- Each corner of a camera cage needs a joint between two upright posts and two level bars: 200 joints a year.
- Posts: 15 mm in diameter, 26 mm apart. Datum: the plane through their axes.
- Bars: also 15 mm and 26 mm apart, square to that plane and in line with the posts. Their ends stand 14 mm from it. They stay in the joint for good.
- A cap closes over the posts from the other side. An M4 screw comes through it midway between the posts and reaches 8 mm past the plane.
- The joint slides along the posts when the camera is balanced, and is then locked.
- A hard landing brings 50 N from the bars, in any direction as the camera tilts.
- Inside the cage, the joint may reach 30 mm from the plane, to leave room for the camera.

One joint is permanent and the other has to slide, so I glue the bars and clamp the posts. The block is milled from 6061-T6 plate, 46 mm wide, 20 mm high and 26 mm deep, and its cross holes are drilled in a jig.

The bars enter bores of 15.2 mm, 12 mm deep, where the 0.2 mm is room for epoxy. The two bonds have about 1,100 mm² between them, so 50 N is nothing to them. The length is there to keep the bars square. The drill's point ends about 2 mm short of the posts' seats.

The posts lie in half-round seats of 15 mm, and the face stops 0.3 mm before the plane so that the cap can close. One M4 thread, 11 mm long, sits in the metal between the seats. With friction of 0.15, it needs to pull only 50 / (2 × 0.15) = 167 N to stop the joint sliding.

CAD program (CadQuery, mm):

```python
"""Corner block."""

import math
import cadquery as cq

PITCH = {2.5: 0.45, 3: 0.5, 4: 0.7, 5: 0.8, 6: 1, 6.35: 1.27, 8: 1, 17: 1}
TUBE_GAP = 0.2  # on the diameter of a socket for drawn tube: room for its tolerance, the anodising and the epoxy
SPLIT = 0.3  # each half of a tube clamp stops this far short of the tube's middle
LEAD = 0.5
THIN_D = 15
POST_PITCH = 26
CORNER_SIZE = (26, 46, 20)
BAR_SOCKET = 12


def tapped(origin, m, length):
    r = round(m - PITCH[m], 1) / 2
    depth = length + 3 * PITCH[m]
    tip = r / math.tan(math.radians(59))
    return (
        cq.Workplane("XY", origin=origin)
        .polyline([(0, 0), (m / 2, 0), (m / 2, length), (r, length), (r, depth), (0, depth + tip)])
        .close()
        .revolve(360, (0, 0, 0), (0, 1, 0))
    )


def blind(origin, d, depth, lead):
    r = d / 2
    tip = r / math.tan(math.radians(59))
    return (
        cq.Workplane("XY", origin=origin)
        .polyline([(0, 0), (r + lead, 0), (r, -lead), (r, -depth), (0, -depth - tip)])
        .close()
        .revolve(360, (0, 0, 0), (0, 1, 0))
    )


SEATS = [s * POST_PITCH / 2 for s in (1, -1)]
depth, width, height = CORNER_SIZE
corner = 1.5

half = (
    cq.Workplane("XY")
    .box(width, depth - SPLIT, height, centered=(True, False, False))
    .translate((0, SPLIT, 0))
    .edges("|Z and >Y")
    .fillet(corner)
)
seats = cq.Workplane("XY").pushPoints([(x, 0) for x in SEATS]).circle(THIN_D / 2).extrude(height)
half = half.cut(seats)

half = half.cut(tapped((0, SPLIT, height / 2), 4, 11))
for x in SEATS:
    half = half.cut(blind((x, depth, height / 2), THIN_D + TUBE_GAP, BAR_SOCKET, LEAD))

result = half
```
